- Closes the feedback compartment at the back of a servo motor, against dust and splash (IP64).
- Sits on a machined face 140.8 square with R21.4 corners. The rim is 3.5 wide, 5.5 over 12 mm on each side, centred 21.5 anticlockwise from the side's middle, seen from behind.
- Four M5 threads, 11 deep, at ±58.3 both ways from the centre, in bosses of 5 mm radius.
- A 2 mm sponge gasket lies between; it seals when squeezed to 1.3 and is slit outward from each screw.
- Nothing in the compartment stands above the face.
- Has to come off for service after years on a stuck gasket.
- Nothing may snag behind the motor. 5,000 a year.

The gasket must be squeezed by a set amount, whoever tightens the screws. Four cast stops, 1.3 mm high, pass through its slits and meet the metal face outside each screw.

At this volume a die casting in A380 comes to size without machining, with draft on its walls. The cover is 8.2 mm high with a 3 mm top. Its corners step down 4 mm, so the 3.7 mm screw heads stay below the top.

Four bars inside the rim reach 2.2 mm into the opening, with 0.5 mm of play on each side, and place the cover before its screws go in. For removal, each side has a notch 7 mm wide and 2 deep, open at the bottom, for a 6.5 mm screwdriver. Its roof is only 1.7 mm above the cover's underside, so 3 mm above the metal face. The sponge, free to stand 2 mm high there, leaves 1 mm; the blade, 1.2 mm thick, goes in flat above it, presses it down by 0.2 mm, and lifts the cover when it is twisted. A notch up to 1.5 mm below the cover's top would have its roof 8 mm above the face, and the blade would miss it by 1.5 mm even when turned on edge. The notches lie over the wider parts of the rim, so the gasket keeps its land behind them.

CAD program (CadQuery, mm):

```python
"""Rear cover.

Z points rearward, out of the compartment; the machined face under the gasket is at z = 300.5 (SHIELD_END).
"""

from math import radians, sqrt, tan
import cadquery as cq

FRAME = 142
HALF = FRAME / 2
BODY_R = 22
STOCK = 0.8
CLEAR = {3: 3.4, 4: 4.5, 5: 5.5, 6: 6.6}
GASKET_GAP = 1.3
GASKET_INSET = 0.2
BOLT_CIRCLE = 165
CORNER = BOLT_CIRCLE / 2 / sqrt(2)
HOUSING_END = 256
SHIELD_END, SHIELD_DRAFT = 300.5, 0.75
REAR_RIM = 3.5
COVER_Z, COVER_END, COVER_WALL, COVER_STEP, COVER_SINK = SHIELD_END + GASKET_GAP, 310, 3, 46, 4
NOTCH_Y, NOTCH_W, NOTCH_DEPTH, NOTCH_ROOF = -21.5, 7, 2, 1.7  # a pry notch in each side, low enough for a twisted blade to lift its roof
REAR_HALF = HALF - (SHIELD_END - HOUSING_END + STOCK) * tan(radians(SHIELD_DRAFT))
REAR_R = BODY_R - HALF + REAR_HALF
SIGNS = [(1, 1), (-1, 1), (-1, -1), (1, -1)]
CORNERS = [(CORNER * i, CORNER * j) for i, j in SIGNS]


def level(z):
    return cq.Workplane("XY", origin=(0, 0, z))


def rounded_square(size, radius):
    return cq.Sketch().rect(size, size).vertices().fillet(radius)


def notched(half, start, radius, inside=1.5):
    """A square that gives way to a rounded boss in each corner."""
    return (
        cq.Sketch()
        .rect(2 * half, 2 * start)
        .rect(2 * start, 2 * half)
        .clean()
        .vertices("not (>X or <X or >Y or <Y)")
        .fillet(radius)
        .reset()
        .vertices(">X or <X or >Y or <Y")
        .fillet(inside)
    )


def corner_strips(width, start, z, height):
    """A strip along the diagonal outside each corner screw: a cover's stop."""
    return level(z).polarArray(BOLT_CIRCLE / 2 + start + 6, 45, 360, 4).rect(12, width).extrude(height)


def lips(half_x, half_y, length):
    """Four bars inside a cover's rim; they locate it in the opening below."""
    return (
        cq.Sketch()
        .push([(1 - half_x, 0), (half_x - 1, 0)])
        .rect(2, length)
        .push([(0, 1 - half_y), (0, half_y - 1)])
        .rect(length, 2)
        .reset()
        .vertices()
        .fillet(0.8)
    )


def pry_notches():
    height = NOTCH_ROOF + 1
    flare = 2 * height * tan(radians(2))
    notch = (
        level(COVER_Z - 1)
        .center(-REAR_HALF, NOTCH_Y)
        .rect(2 * NOTCH_DEPTH + flare, NOTCH_W + flare)
        .extrude(height, taper=2)
    )
    notches = notch
    for angle in (90, 180, 270):
        notches = notches.union(notch.rotate((0, 0, 0), (0, 0, 1), angle))
    return notches


step, inside = COVER_END - COVER_SINK, REAR_HALF - REAR_RIM - 0.4
cover = (
    level(COVER_Z)
    .placeSketch(rounded_square(2 * REAR_HALF, REAR_R))
    .extrude(COVER_END - COVER_Z, taper=2)
    .faces(">Z")
    .edges()
    .fillet(0.8)
)
pockets = (
    cq.Sketch()
    .rarray(2 * COVER_STEP + 40, 2 * COVER_STEP + 40, 2, 2)
    .rect(40, 40)
    .reset()
    .vertices()
    .fillet(CORNER - COVER_STEP)
)
cover = cover.cut(level(step).placeSketch(pockets).extrude(COVER_SINK + 1, taper=-5))

# hollow, lips and stops
edge = COVER_STEP - COVER_WALL
hollow = (
    level(COVER_Z)
    .placeSketch(notched(inside - 2.4, edge, CORNER - edge, 2))
    .extrude(COVER_END - COVER_WALL - COVER_Z, taper=4)
    .faces(">Z")
    .edges()
    .fillet(1)
)
cover = cover.cut(hollow)
cover = cover.union(level(COVER_Z).placeSketch(lips(inside, inside, 26)).extrude(-3.5, taper=5))
stops = corner_strips(CLEAR[5] - 0.5, 3.2, SHIELD_END, GASKET_GAP).intersect(
    level(SHIELD_END)
    .placeSketch(rounded_square(2 * (REAR_HALF - GASKET_INSET), REAR_R - GASKET_INSET))
    .extrude(GASKET_GAP)
)
cover = cover.union(stops).cut(pry_notches())

screw_hole = cq.Solid.makeCone((CLEAR[5] + 0.5) / 2, CLEAR[5] / 2, step - COVER_Z)
for x, y in CORNERS:
    cover = cover.cut(cq.Workplane(obj=screw_hole).translate((x, y, COVER_Z)))

result = cover
```
